Insulation between the copper and the iron in one slot of a servo motor's stator. Sizes in mm from the shaft axis.
- Stack: 75 long, twelve teeth 5.2 wide at 30°. Behind the tooth tips the slot starts at 20, measured along the slot, and its floor lies at 31.8, measured along the teeth; corner radius 0.5 at the floor, 0.3 under the tips.
- The slot's mouth is 2.2 wide. A winding needle 1.5 wide works through it after this part is in.
- Wire fills the slot from 22 outward. A closing wedge comes later, between the wire and the tooth tips.
- Supply 400 V from a switching drive; about 3 mm along any surface from wire to iron, at the ends and at the mouth.
- Copper up to 110 °C; resin is drawn in afterwards.
- 120,000 a year.

Every tenth of a millimetre here is taken from copper, so I want a thin film rather than a moulded trough. A 0.3 mm laminate of PET film and fleece insulates well at this voltage and stands 110 °C. It comes creased to the slot's shape and is cut to length.

The length is 81 mm: 75 for the stack and 3 standing out at each end, which is the surface distance asked for.

At the mouth, a liner that stopped at the tooth tips would leave their undersides bare, 2 mm from the wire. So I fold it in under both tips, right up to the mouth. From the first wire the way to iron is then about 1.7 mm up the flank and 1.3 along the fold. The folds stop 2.2 apart, as wide as the mouth itself, so the needle loses no room.

The part in build123d (millimetres):

```python
"""Slot liner. Creased film that lines the slot and the undersides of both tooth tips."""

from math import cos, radians, sin, tan
from build123d import *

SHEET, SHEETS = 0.5, 150
STACK_L = SHEET * SHEETS
SLOTS = 12
SLOT_PITCH = 360 / SLOTS
TOOTH_W = 5.2
SLOT_TOP = 20
SLOT_BOTTOM = 31.8
SLOT_R = 0.5
LINER_T, LINER_PROUD, LINER_MOUTH = 0.3, 3, 2.2
LINER_L = STACK_L + 2 * LINER_PROUD


def polar(radius, angle):
    return radius * cos(radians(angle)), radius * sin(radians(angle))


def swung(place, angle):
    c, s = polar(1, angle)
    return place[0] * c - place[1] * s, place[0] * s + place[1] * c


def outline(corners, plane=Plane.XY):
    """A closed outline through corners (u, v), or (u, v, radius) where it is rounded."""
    with BuildSketch(plane) as sketch:
        Polygon(*[corner[:2] for corner in corners], align=None)
        for u, v, radius in (corner for corner in corners if len(corner) == 3):
            fillet(sketch.vertices().sort_by_distance((u, v, 0))[0], radius)
    return sketch.sketch


HALF_PITCH = radians(SLOT_PITCH / 2)


def slot_side(at, inset=0):
    """Half the width of a slot, at a distance from the axis along its middle line."""
    return at * tan(HALF_PITCH) - (TOOTH_W / 2 + inset) / cos(HALF_PITCH)


def in_slot(along, across):
    """A point given along a tooth and across it, in the coordinates of the slot beside it."""
    return swung((along, -across), SLOT_PITCH / 2)


def both_sides(side, *middle):
    return [(x, -y, *r) for x, y, *r in side] + [*middle] + side[::-1]


def slot_wall(inset, radius, top_radius):
    """A slot's corners behind the tooth tips: one side, and the middle of its floor, which is square to each tooth."""
    top, bottom = SLOT_TOP + inset, SLOT_BOTTOM - inset
    return [(top, slot_side(top, inset), top_radius), (*in_slot(bottom, TOOTH_W / 2 + inset), radius)], (bottom / cos(HALF_PITCH), 0, radius)


def liner_corners(inset):
    side, floor = slot_wall(inset, SLOT_R - inset, SLOT_R - inset)
    return both_sides([(SLOT_TOP + inset, LINER_MOUTH / 2), *side], floor)


with BuildPart() as liner:
    extrude(outline(liner_corners(0) + liner_corners(LINER_T)[::-1]), LINER_L, dir=(0, 0, 1))

result = liner.part
```
